We need a seal under the service lid of a robot arm's joint. The housing ends in a flat ring face, 71 mm inside and 80 mm outside; take that face as zero. Three M3 screws pull the lid down onto hard stops. Its sealing land, from 71 to 76 mm diameter, then stands 2.0 mm above the face. Inside the land, a spigot of 70.8 mm diameter reaches down to 0.6 mm above the face. The joint works beside a boiler, in steam and flour dust, and is wiped down wet. Motor and electronics behind the lid run warm. The lid comes off for service and the seal should survive that. Three joints per machine, 300 seals a year.

The lid stops at a fixed height, so the seal's free thickness alone sets its squeeze. In a 2.0 mm gap, a 2.5 mm sheet is pressed by 0.5 mm, or 20 %. That closes the joint and leaves the rubber elastic enough to be used again. I choose silicone because it stands steam and a warm motor.

The shape is a plain flat ring. Its 71 mm bore fits round the 70.8 mm spigot, which centres it while the lid goes on. The outside is 80 mm, flush with the housing, so the whole end face is covered. Only the 2.5 mm wide band under the lid's land is clamped; the outer 2 mm lies free.

A laser cuts it from sheet. There is no mould to pay for, and a flat ring has no wrong way up.

The model, in CadQuery:

```python
"""Small lid gasket."""

import cadquery as cq

BARREL = 80
ROOM = 71
GASKET = 2.5

result = cq.Workplane("XY").circle(BARREL / 2).circle(ROOM / 2).extrude(GASKET)
```
